- Front half of a hollow, feathered wing that rides on a toy robot's left arm.
- Datum: the shoulder's turning axis and the arm's middle plane. Places in mm: out, up, forward.
- The shoulder block is 15.5 to each side; its front face is 20 forward and its top 18 up at the middle plane, and both fall away from there at 1.5 degrees on each side. A 5.3 hole enters the front at 0 out, 10.8 up.
- A lit dome, 25 across, stands on the block's outer side to 30 out. It should stay in view.
- The rear half meets this one at 0 forward. It brings two 5.0 sockets, with floors at (0, 10.8, 8) and (34, 36.5, -2.5). A 2.6 mm tapping screw stands 6.5 out of each.
- Room: 15.7 inward to the torso, 62 outward.
- The wing must not rock on the arm. The toy, 0.7 kg, may fall 0.9 m onto the tip.
- 100,000 a year.

One screw on the shoulder would let the wing rock, so I give it more to stand on. A 4.8 mm boss passes through the block's hole to the first socket. Ribs on both sides of it bear on the block's front face, and two more, 11 mm inward and outward, stand on its top. The second boss joins the halves far out, near the tip.

The half is a shell of ABS, injection moulded, with a 1.2 mm wall: light on the arm, and able to give in a fall. Both bosses have 2.15 mm pilots for the screws, and all of them draw forward with the shell.

The lower edge climbs from 0.7 mm up near the arm to 12.5 mm at 26.5 mm out, so part of the dome shows. The tip ends 48.5 mm out, within the room. Feathers along the ridge and a panel raised 1.1 mm, with louvres sunk in it, are moulded in and need no added trim. The fall on the tip is to be tested.

The part in CadQuery (millimetres):

```python
"""Left wing front. From the shoulder's axis and the arm's middle plane, x runs out, z up and -y forward."""

import math
import cadquery as cq

COVER = 1.2
RIB = 1.1
DRAFT = 1.5
RIB_DRAFT = 0.6
PAST, FAR = 3, 70  # how far a body runs past its seam; a length that passes through any shell
PILOT_D = 2.15
PILOT_DEPTH = 18
BOSS_D = 4.8


def box(u0, u1, v0, v1, radius=0):
    return [(u0, v0, radius), (u1, v0, radius), (u1, v1, radius), (u0, v1, radius)]


FRONT = cq.Plane.named("XZ")
SHOULDER = box(-20, 17, -17, 18, 5)
WING = [  # x, ridge, depth of the ridge, z and depth of the break, depth at the hem
    (-17, 32.5, 6, 18, 24, 32),
    (3, 39.5, 5.5, 20, 23, 32),
    (19, 45, 5, 23, 19, 30),
    (34, 48, 4.5, 30, 11, 28),
    (51, 46.5, 3.5, 38, 6, 24),
]
WING_HEM = -8
WING_EDGE = [(-13.5, 0.7), (3.5, 0.7), (11, 8), (26.5, 12.5), (33.5, 21), (29, 26.5), (37.5, 32), (48.5, 44), (42.5, 54), (-13.5, 54)]
WING_PANEL, WING_PANEL_HIGH = [(-11.5, 3), (2.5, 3), (10, 10.3), (25, 14.5), (30.5, 21), (21, 36), (8, 35), (-11.5, 30)], 1.1
WING_FIELDS = [  # sunk in the panel: the lower field, four level louvres and three slanted ones
    [(-8.5, 5.5), (1, 5.5), (8.5, 12.6), (23.5, 16.3), (23.5, 18.3), (-8.5, 17.3)],
    *[[(5 + k, z), (26.5 - 1.9 * k, z), (25.4 - 1.9 * k, z + 1.7), (5.6 + k, z + 1.7)] for k, z in enumerate((22, 25, 28, 31))],
    *[[(x, 22), (x + 2.2, 22), (x + 5, top), (x + 2.8, top)] for x, top in ((-9, 29), (-4.6, 30.3), (-0.2, 31.5))],
]
WING_SPAR = [(31.2, 37.5), (32.8, 37.5), (31.2, 45), (29.6, 45)]
FEATHERS = [(3, 39.2), (13, 42.8), (23, 45.7), (33, 47.6), (42, 47.4)]
WING_SCREWS = [(0, 10.8, 8), (34, 36.5, -2.5)]
WING_RIB_X = 11  # ribs that stand on the shoulder


def slope(angle):
    return math.tan(math.radians(angle))


def sides(corners):
    """The direction of each side, and 1 or -1 as the outline runs to the left or the right."""
    points = [cq.Vector(c[0], c[1]) for c in corners]
    pairs = list(zip(points, points[1:] + points[:1]))
    return [(b - a).normalized() for a, b in pairs], math.copysign(1, sum(a.cross(b).z for a, b in pairs))


def inset(corners, by, radius=0):
    """The outline moved inward, by one amount or by one for each side. Radius is for corners that name none."""
    ways, hand = sides(corners)
    by = by if isinstance(by, list) else [by] * len(corners)
    moved = []
    for k, c in enumerate(corners):
        turn = ways[k - 1].cross(ways[k]).z * hand
        shift = (ways[k] * by[k - 1] - ways[k - 1] * by[k]) * (1 / turn)
        r = c[2] if len(c) > 2 else radius
        moved.append((c[0] + shift.x, c[1] + shift.y, r and max(r - math.copysign(1, turn) * by[k], 0.3)))
    return moved


def outline(corners, origin, u, v, blended=False):
    """A closed wire of lines and corner arcs, in the plane of u and v. Blended: with parabolas for the arcs."""
    ways, _ = sides(corners)
    count = len(corners)
    half = [ways[k - 1].getAngle(ways[k]) / 2 for k in range(count)]
    back = [c[2] * math.tan(h) for c, h in zip(corners, half)]
    room = [0.94 * math.dist(corners[k][:2], corners[(k + 1) % count][:2]) / max(back[k] + back[(k + 1) % count], 1e-9) for k in range(count)]
    runs = []
    for k, c in enumerate(corners):
        at, cut = cq.Vector(c[0], c[1]), back[k] * min(1, room[k - 1], room[k])
        middle = at if blended else at + (ways[k] - ways[k - 1]).normalized() * (cut * math.tan(half[k] / 2))
        run = [at - ways[k - 1] * cut, middle, at + ways[k] * cut] if cut else [at]
        runs.append([origin + u * p.x + v * p.y for p in run])
    edges = []
    for run, following in zip(runs, runs[1:] + runs[:1]):
        if len(run) > 1:
            edges.append(cq.Edge.makeBezier(run) if blended else cq.Edge.makeThreePointArc(*run))
        edges.append(cq.Edge.makeLine(run[-1], following[0]))
    return cq.Wire.assembleEdges(edges)


def pad(corners, z0, z1, radius=0, bevel=0, draft=DRAFT, at=None):
    """The outline extruded forward from z0 to z1, narrowing by its draft, with or without a bevel on top.
    It has its true size at z0, or at the height named."""
    true = z0 if at is None else at
    levels = [(z0, 0), (z1 - bevel, 0), (z1, bevel)] if bevel else [(z0, 0), (z1, 0)]
    wires = [
        outline(inset(corners, more + (z - true) * slope(draft), radius), FRONT.origin + FRONT.zDir * z, FRONT.xDir, FRONT.yDir)
        for z, more in levels
    ]
    return cq.Workplane(obj=cq.Solid.makeLoft(wires, True))


def post(spot, z0, z1, d, draft=RIB_DRAFT):
    """A round post or hole from z0 to z1, d across at z0, narrowing by its draft."""
    length = z1 - z0
    base = FRONT.toWorldCoords((spot[0], spot[1], z0))
    return cq.Workplane(obj=cq.Solid.makeCone(d / 2, d / 2 - length * slope(draft), length, base, FRONT.zDir))


def rib(corners, tip):
    """A rib that has this outline at its tip and runs forward, thickening, into the shell."""
    return pad(corners, tip, tip + FAR, draft=-RIB_DRAFT)


def eased(rows, count, short=(0, 0)):
    """Rows at even steps, on curves through the given ones that never overshoot them. They stop so far short of the ends."""
    steps = [b[0] - a[0] for a, b in zip(rows, rows[1:])]
    rates = [[(v - u) / h for u, v in zip(a, b)] for a, b, h in zip(rows, rows[1:], steps)]
    slopes = [rates[0], *([2 * p * q / (p + q) if p * q > 0 else 0 for p, q in zip(a, b)] for a, b in zip(rates, rates[1:])), rates[-1]]
    out = []
    for i in range(count):
        s, k = short[0] + i * (sum(steps) - sum(short)) / (count - 1), 0
        while k < len(steps) - 1 and s > steps[k]:
            s, k = s - steps[k], k + 1
        t, h = s / steps[k], steps[k]
        out.append([(1 + 2 * t) * (1 - t) ** 2 * a + t * (1 - t) ** 2 * h * p + t * t * (3 - 2 * t) * b + t * t * (t - 1) * h * q for a, b, p, q in zip(rows[k], rows[k + 1], slopes[k], slopes[k + 1])])
    return out


def depth_at(skin, spot):
    """How far forward a skin stands over that spot of the seam."""
    line = cq.Edge.makeLine(FRONT.toWorldCoords((*spot, -1)), FRONT.toWorldCoords((*spot, FAR)))
    return max(-vertex.Y for vertex in line.intersect(skin.val()).Vertices())


def column(skin, corners, radius=0, draft=DRAFT):
    """The outline carried forward through a skin, true to size where it meets the skin."""
    depths = [depth_at(skin, c) for c in corners]
    return pad(corners, max(min(depths) - 9, 0.5), max(depths) + 7, radius, draft=draft, at=sum(depths) / len(depths))


def beyond(level=0):
    """All that lies across the seam from the front half."""
    return cq.Workplane("XZ", origin=(0, -level, 0)).rect(1000, 1000).extrude(-200)


def wing(wall=0):
    """A flowing loft along x, ended flat at its seam. Its ends lean in with the depth, for draft.
    With wall: the room inside it, which ends a little past the seam."""
    rows = eased(WING, 8, (wall, wall))
    places = [r[0] for r in rows]
    cuts = [
        [(WING_HEM, -PAST, 0), (WING_HEM + 1, hem, 0), (z, depth, 12), (ridge - 1, crown, 5), (ridge, -PAST, 0)]
        for _, ridge, crown, z, depth, hem in rows
    ]
    wires, last = [], len(rows) - 1
    for k, corners in enumerate(cuts):
        a, b = max(k - 1, 0), min(k + 1, last)
        drift = [cq.Vector(q[0] - p[0], q[1] - p[1]) * (1 / (places[b] - places[a])) for p, q in zip(cuts[a], cuts[b])]
        walls = [wall * min(math.hypot(1, way.cross(drift[j] + drift[(j + 1) % len(drift)]).z / 2), 2) for j, way in enumerate(sides(corners)[0])]
        tilt = slope(DRAFT) * (1 - 2 * k / last)
        wires.append(outline(inset(corners, walls), FRONT.xDir * places[k], FRONT.yDir, FRONT.zDir + FRONT.xDir * tilt, True))
    return cq.Workplane(obj=cq.Solid.makeLoft(wires)).cut(beyond(-1 if wall > 0 else 0))


def wing_half():
    skin = wing()
    raised = skin.translate(FRONT.zDir * WING_PANEL_HIGH)
    panel = column(skin, WING_PANEL, 0.8)
    for corners in WING_FIELDS:
        panel = panel.cut(column(skin, corners, 0.4, draft=-DRAFT))
    spar = column(skin, WING_SPAR, 0.6)
    half = skin.union(panel.intersect(raised)).union(spar.intersect(raised))
    for x, z in FEATHERS:
        feather = [(x - 7, z - 8), (x + 2, z - 6), (x + 0.5, z + 2.2), (x - 8.5, z - 1.6)]
        half = half.union(pad(feather, -1, 8 - x / 14, radius=2.4, bevel=1, draft=4))
    return (
        half.cut(beyond())
        .cut(wing(COVER))
        .intersect(pad(WING_EDGE, -1, 40, radius=1.5, draft=1, at=20))
    )


def bosses():
    """Screw bosses. A spot is (u, v, height of the boss's tip)."""
    return [post(s, s[2], s[2] + FAR, BOSS_D, -RIB_DRAFT).cut(post(s, s[2], s[2] + PILOT_DEPTH, PILOT_D)) for s in WING_SCREWS]


def wing_seats():
    """Ribs beside the screw's post, which bear on the front of the shoulder, and two that stand on its top."""
    x, z, _ = WING_SCREWS[0]
    face, top = -SHOULDER[0][0] + 0.05, SHOULDER[2][1] - WING_RIB_X * slope(DRAFT) + 0.2
    beside = [rib(box(x + s * (BOSS_D / 2 - 0.5), x + s * 7, z - RIB / 2, z + RIB / 2), face) for s in (1, -1)]
    return beside + [rib(box(s * WING_RIB_X - 0.5, s * WING_RIB_X + 0.5, top, FAR), 0) for s in (1, -1)]


def make_left_wing_front():
    front = wing_half()
    # bosses and ribs end inside the wall that they stand on
    core = beyond().union(wing(COVER / 2))
    for fitting in bosses() + wing_seats():
        front = front.union(fitting.intersect(core))
    return front


result = make_left_wing_front()
```
